At the lowest point of a drone's HDPE spray tank we need a small well that collects the liquid, strains it and leads it out sideways.

The tank offers a flat seat 48 mm across, with a 30 mm hole through its 3 mm wall. The seat is 70 mm above the ground; keep the last 35 mm free for stubble and stones. The outlet is a bought G1/4 connector with a 7 mm thread, pointing level toward the drone's flow meter.

Opposite it, on the same axis, a hand-turned M16 × 1.5 cap enters 8.5 mm. It carries a 12 mm thimble strainer, whose rubber rim is 14.8 mm across and must seal against a shoulder 34 mm in from the cap's face. The cap's gasket is 22 mm across.

Pesticide, no pressure beyond the tank's own head. The joint to the tank is never opened. 200 a year.

The joint is permanent and the tank is HDPE, so this is HDPE as well, spin-welded to the seat. It is turned from bar to 48 mm, with a 29.9 mm spigot that centres it in the tank's hole.

Two flats are then milled 42 mm apart. They give outlet and cap square faces to seal on.

One level axis carries everything, 18 mm under the seat. From the cap's side come the M16 thread, 11 mm deep, then a 14.5 mm bore that squeezes the strainer's rim by 0.3 mm and ends at the shoulder, 34 mm in. From the other side comes the G1/4 port. A 20 mm well drops from the tank into the strainer's chamber.

The body ends 12 mm under that axis. That leaves 4 mm of plastic below the M16 thread and 40 mm to the ground. The bottom edge has a 3 mm chamfer.

The model, in CadQuery:

```python
"""Sump. Spin-welded under the tank and stopped with its outlet toward the meter. Origin on the outlet's axis, which points along +x."""

import cadquery as cq

TANK_WALL = 3
SPIGOT_PLAY = 0.1
SUMP_D, SUMP_FLATS, SUMP_HOLE, SUMP_BORE, SUMP_BORE_L, SUMP_EDGE = 48, 42, 30, 20, 23, 3
SUMP_ABOVE, SUMP_BELOW = 18, 12
PORT_D = 13.16
SUMP_THREAD_L = 11
SUMP_CAP_THREAD = 16
STRAINER_WAY = 14.5
STRAINER_SEAT = 13
UP = (True, True, False)

cap_side = cq.Plane(origin=(-SUMP_FLATS / 2, 0, 0), xDir=(0, 0, 1), normal=(-1, 0, 0))
port_side = cq.Plane(origin=(SUMP_FLATS / 2, 0, 0), xDir=(0, 0, -1), normal=(1, 0, 0))

sump = (
    cq.Workplane("XY", origin=(0, 0, -SUMP_BELOW))
    .cylinder(SUMP_BELOW + SUMP_ABOVE, SUMP_D / 2, centered=UP)
    .faces("<Z")
    .edges()
    .chamfer(SUMP_EDGE)
    .faces(">Z")
    .workplane(origin=(0, 0, 0))
    .cylinder(TANK_WALL, (SUMP_HOLE - SPIGOT_PLAY) / 2, centered=UP)
    .intersect(cq.Workplane("XY").box(SUMP_FLATS, 2 * SUMP_D, 2 * SUMP_D))
)
sump = (
    sump.faces(">Z")
    .workplane(origin=(0, 0, 0))
    .hole(SUMP_BORE, SUMP_BORE_L)
    .copyWorkplane(cq.Workplane(cap_side))
    .cboreHole(STRAINER_WAY, SUMP_CAP_THREAD, SUMP_THREAD_L, SUMP_FLATS / 2 + STRAINER_SEAT)  # M16 x 1.5
    .copyWorkplane(cq.Workplane(port_side))
    .hole(PORT_D, SUMP_FLATS / 2)  # G1/4
)

result = sump
```
